The shaft of a 300 W servo motor. Stations are mm behind the mounting face; minus is ahead.

- Output: 14 h6, ending at −37; key 5 × 5 × 16 centred at −26; M5 centre hole.
- Oil seal for a 25 shaft, lip at −3.
- Front bearing, bore 25, from 4 to 19. It is pressed on from the front and takes thrust both ways.
- Rotor core, bore 24, from 29.5 to 89.5, pressed on from the rear.
- Rear bearing, bore 15, from 94 to 105, also from the rear.
- Encoder spindle: 7 g6 nose entering at 113, seated at 106, drawn in by an M3 screw.

Shoulders may touch only the bearings' inner rings, 33 and 21 across. Loads: 392 N across at −26, 147 N along, 5.88 N·m peak, 3,000 r/min. Gear oil wets the front end. 10,000 a year.

Everything behind the 30 mm collar goes on from the rear and the front bearing from the front, so the diameters step down both ways from it. C45 is turned, then the seal's land is induction hardened and the journals ground. A 60° centre at each end carries the shaft for grinding.

The collar runs from 19 to 29.5 and stops both the front bearing and the core. A 23.9 mm groove ahead of the bearing takes a circlip, so thrust is held both ways. The seal's land is 24.9 ± 0.03 mm. A seal for a 25 shaft needs h11, 24.87 to 25 mm, which a land of 24.8 mm would miss by 0.07 mm. The bearing's bore is at least 24.99 mm, so it passes over the land, at most 24.93 mm, untouched. The core's seat is 24.06 mm for a press fit.

The weakest section is the 13.5 mm relief behind the output end. There 392 N × 13.5 mm gives 22 MPa in bending, and 5.88 N·m gives 12 MPa in shear, both low for C45. The tail is 14 mm around the 7 mm bore, with the M3 thread below its floor.

The model, in CadQuery:

```python
"""Shaft."""

import math
import cadquery as cq

UNDERCUT = 0.25
FRONT_BEARING = (25, 52, 15)
REAR_BEARING = (15, 35, 11)
FRONT_BEARING_AT, REAR_BEARING_AT = 4, 94
FRONT_BEARING_END_AT = FRONT_BEARING_AT + FRONT_BEARING[2]
REAR_BEARING_END_AT = REAR_BEARING_AT + REAR_BEARING[2]
FRONT_CLIP = dict(groove=23.9, slot=1.3, thick=1.2, back=3, lug=4.4, lug_w=4, gap=4.2, eye=2)  # DIN 471 25 x 1.2
SHAFT_END_D, SHAFT_END_AT, NECK_D, NECK_AT, SEAL_LAND_AT = 14, -37, 20, -12.5, -7.5
KEY_L = 16
KEY_AT = -26
KEYWAY_B = 4.98
KEYWAY_DEPTH = 3
SEAL_LAND_D, SEAL_LAND_END_AT = FRONT_BEARING[0] - 0.1, 0.2  # held within 0.03 either way, it is h11 for the seal, and the bearing passes over it without touching it
CENTRE_TAP, CENTRE_RELIEF, CENTRE_D = (5, 12.5, 17), (5.3, 4), 8.1  # centre hole DIN 332 D M5: thread, its depth, drilled depth
COLLAR_D, CORE_SEAT_D, REAR_COLLAR_D, TAIL_D, TAIL_END_AT = 30, 24, 19, 14, 113
TAIL_BORE, TAIL_FLOOR_AT, TAIL_CENTRE_D, TAIL_TAP = 7, 106, 9, (3, 6.5, 8.5)  # 7 H7 for the encoder's spindle, with a 60 degree centre at its mouth
STACK_AT = 32
STACK_L = 55
STACK_END_AT = STACK_AT + STACK_L
PRESS_FIT = 0.06
BALANCE_T = 2.5
CORE_AT = STACK_AT - BALANCE_T
CORE_END_AT = STACK_END_AT + BALANCE_T
TAP_DRILL = {2: 1.6, 2.5: 2.05, 3: 2.5, 4: 3.3, 5: 4.2}


def lean(depth, angle):
    return abs(depth) * math.tan(math.radians(angle))


def turned(*corners):
    """A round piece, from half of its section as (radius, z) corners."""
    return cq.Workplane("XZ").polyline(corners).close().revolve(360, (0, 0, 0), (0, 1, 0))


def tapped_hole(thread, depth, drilled):
    """A blind tapped hole going down from z = 0, with the drill's point."""
    core = TAP_DRILL[thread] / 2
    return turned((0, 0), (thread / 2, 0), (thread / 2, -depth), (core, -depth), (core, -drilled), (0, -drilled - lean(core, 20)))


def groove(inner_r, outer_r, start, width):
    """The ring that a grooving tool takes out, from z = start on."""
    return turned((inner_r, start), (outer_r, start), (outer_r, start + width), (inner_r, start + width))


def facing_front(tool, station):
    return tool.rotate((0, 0, 0), (0, 1, 0), 180).translate((0, 0, station))


FRONT_SEAT_R, CORE_SEAT_R, REAR_SEAT_R = FRONT_BEARING[0] / 2 + 0.004, (CORE_SEAT_D + PRESS_FIT) / 2, REAR_BEARING[0] / 2 + 0.003  # k5 journals
SHAFT_FRONT_CONTOUR = [(SHAFT_END_D / 2 - 0.8, SHAFT_END_AT), (SHAFT_END_D / 2, SHAFT_END_AT + 0.8), (SHAFT_END_D / 2, NECK_AT), (NECK_D / 2 - 0.3, NECK_AT), (NECK_D / 2, NECK_AT + 0.3),
                       (NECK_D / 2 + 0.8, SEAL_LAND_AT - 0.7), (SEAL_LAND_D / 2 - 0.6, SEAL_LAND_AT - 0.4), (SEAL_LAND_D / 2, SEAL_LAND_AT + 1), (SEAL_LAND_D / 2, SEAL_LAND_END_AT),
                       (FRONT_SEAT_R, SEAL_LAND_END_AT + 0.5), (FRONT_SEAT_R, FRONT_BEARING_END_AT), (COLLAR_D / 2 - 0.4, FRONT_BEARING_END_AT), (COLLAR_D / 2, FRONT_BEARING_END_AT + 0.4)]
SHAFT_REAR_CONTOUR = [(TAIL_D / 2 - 0.4, TAIL_END_AT), (TAIL_D / 2, TAIL_END_AT - 0.4), (TAIL_D / 2, REAR_BEARING_END_AT + 1), (REAR_SEAT_R, REAR_BEARING_END_AT), (REAR_SEAT_R, REAR_BEARING_AT),
                      (REAR_COLLAR_D / 2, REAR_BEARING_AT), (REAR_COLLAR_D / 2, CORE_END_AT + 2), (CORE_SEAT_R - 0.5, CORE_END_AT + 2), (CORE_SEAT_R, CORE_END_AT + 0.5), (CORE_SEAT_R, CORE_AT),
                      (COLLAR_D / 2, CORE_AT)]
SHAFT_GROOVE_W = FRONT_CLIP["slot"]
SHAFT_FRONT_GROOVES = [(SHAFT_END_D / 2 - UNDERCUT, NECK_AT - SHAFT_GROOVE_W), (FRONT_CLIP["groove"] / 2, FRONT_BEARING_AT - SHAFT_GROOVE_W),
                       (FRONT_BEARING[0] / 2 - UNDERCUT, FRONT_BEARING_END_AT - SHAFT_GROOVE_W)]
SHAFT_REAR_GROOVES = [(REAR_BEARING[0] / 2 - UNDERCUT, REAR_BEARING_AT), (CORE_SEAT_D / 2 - UNDERCUT, CORE_AT)]


def centre_hole(mouth, bore, depth):
    """A 60 degree centre at the mouth of a bore that goes down from z = 0; the shaft is ground between two of them."""
    return turned((0, 0), (mouth / 2, 0), (bore / 2, -lean((mouth - bore) / 2, 60)), (bore / 2, -depth), (0, -depth))


shaft = turned((0, SHAFT_END_AT), *SHAFT_FRONT_CONTOUR, *SHAFT_REAR_CONTOUR[::-1], (0, TAIL_END_AT))
for floor_r, start in SHAFT_FRONT_GROOVES + SHAFT_REAR_GROOVES:
    shaft = shaft.cut(groove(floor_r, COLLAR_D / 2, start, SHAFT_GROOVE_W))

keyway = cq.Workplane("XZ", origin=(0, SHAFT_END_D / 2, KEY_AT)).slot2D(KEY_L, KEYWAY_B, 90).extrude(KEYWAY_DEPTH)

result = (
    shaft.cut(keyway)
    .cut(facing_front(centre_hole(CENTRE_D, *CENTRE_RELIEF), SHAFT_END_AT))
    .cut(facing_front(tapped_hole(*CENTRE_TAP), SHAFT_END_AT))
    .cut(centre_hole(TAIL_CENTRE_D, TAIL_BORE, TAIL_END_AT - TAIL_FLOOR_AT).translate((0, 0, TAIL_END_AT)))
    .cut(tapped_hole(*TAIL_TAP).translate((0, 0, TAIL_FLOOR_AT)))
)
```
